- Carries a valve block and an electronics can on the left side of a crawler's guard cage.
- Datum: x rearward, y to the right of the middle, z from the floor.
- Supports: the top edge of an upright plate (y −194 to −188, z 279), and a 42.4 tube (y −262, z 300.2) that bends with radius 70 to run across at x 228.
- Valve block: x −175 to 85, y −240 to −170, about 16 kg. Its four long M8 screws come down at x −129, −87, −3 and 39, y −181.
- Can: 101.6 across at x 149, y −188, about 5 kg, with tapped M6 holes in its base at x 123 and 175, y −211.
- Splashed and submerged in liquor.
- 30 a year.

Both loads stand on one flat plate that bridges plate edge and tube and is welded to each. The gap between them is only about 50 mm, so bending hardly matters. The thickness of 8 comes from the valve block's screws: it gives their M8 threads one diameter of engagement.

The plate lies on the upright's edge at 279. Its outer edge, at y −245.4, just meets the tube at the plate's top face, which leaves a groove below for weld. The rear outer corner is rounded to 46, so it stays inside the tube's bend.

The plate is 380 long. It reaches in to y −164 under the block and to y −132 under the wider can. Four holes are tapped M8 for the block, and two of 6.6 pass the can's screws from below.

It is laser-cut from 316 sheet, then drilled and tapped in a jig.

CAD program (FreeCAD, mm):

```python
"""Shelf. x and y are the brief's; z = 0 is the plate's underside, 279 above the floor."""

import math
import FreeCAD as App
import Part
from FreeCAD import Vector

CLEAR = {3: 3.4, 4: 4.5, 5: 5.5, 6: 6.6, 8: 9, 10: 11, 12: 13.5, 16: 17.5}
GUARD_D = 42.4
WING_Y = 262
SHELF_T = 8
BLOCK_X0 = -175
BLOCK_Y = -205
STATIONS_X = [25 + 42 * k for k in range(6)]  # valves and oil supply along the block, from its front end; the screws pass between them
BLOCK_BOLTS = [((STATIONS_X[k] + STATIONS_X[k + 1]) / 2, 24) for k in (0, 1, 3, 4)]
CAN_X = 149
CAN_Y = -188
CAN_BOLTS = [(-26, -23), (26, -23)]


def outline(*corners):
    """The face inside corners (x, y, radius)."""
    points = [Vector(x, y, 0) for x, y, _ in corners]
    ends, edges = [], []
    for k, p in enumerate(points):
        radius = corners[k][2]
        back = (points[k - 1] - p).normalize()
        on = (points[(k + 1) % len(points)] - p).normalize()
        half = back.getAngle(on) / 2
        start = p + back * (radius / math.tan(half))
        end = p + on * (radius / math.tan(half))
        middle = p + (back + on).normalize() * (radius / math.sin(half) - radius)
        ends.append((start, middle, end))
    for k, (start, middle, end) in enumerate(ends):
        edges.append(Part.Arc(start, middle, end).toShape())
        edges.append(Part.LineSegment(end, ends[(k + 1) % len(ends)][0]).toShape())
    return Part.Face(Part.Wire(edges))


def holes(diameter, *centres):
    return [Part.makeCylinder(diameter / 2, SHELF_T + 2, Vector(x, y, -1)) for x, y in centres]


def make_shelf():
    edge = -WING_Y + math.sqrt(SHELF_T * (GUARD_D - SHELF_T))  # where its top meets the wing tube
    face = outline((BLOCK_X0 - 5, edge, 4), (200, edge, 46), (200, -132, 20), (90, -132, 10), (70, -164, 10), (BLOCK_X0 - 5, -164, 4))
    shelf = face.extrude(Vector(0, 0, SHELF_T))
    cutters = holes(8, *((BLOCK_X0 + x, BLOCK_Y + y) for x, y in BLOCK_BOLTS))
    cutters += holes(CLEAR[6], *((CAN_X + x, CAN_Y + y) for x, y in CAN_BOLTS))
    return shelf.cut(cutters)


result = make_shelf()
Part.show(result)
```
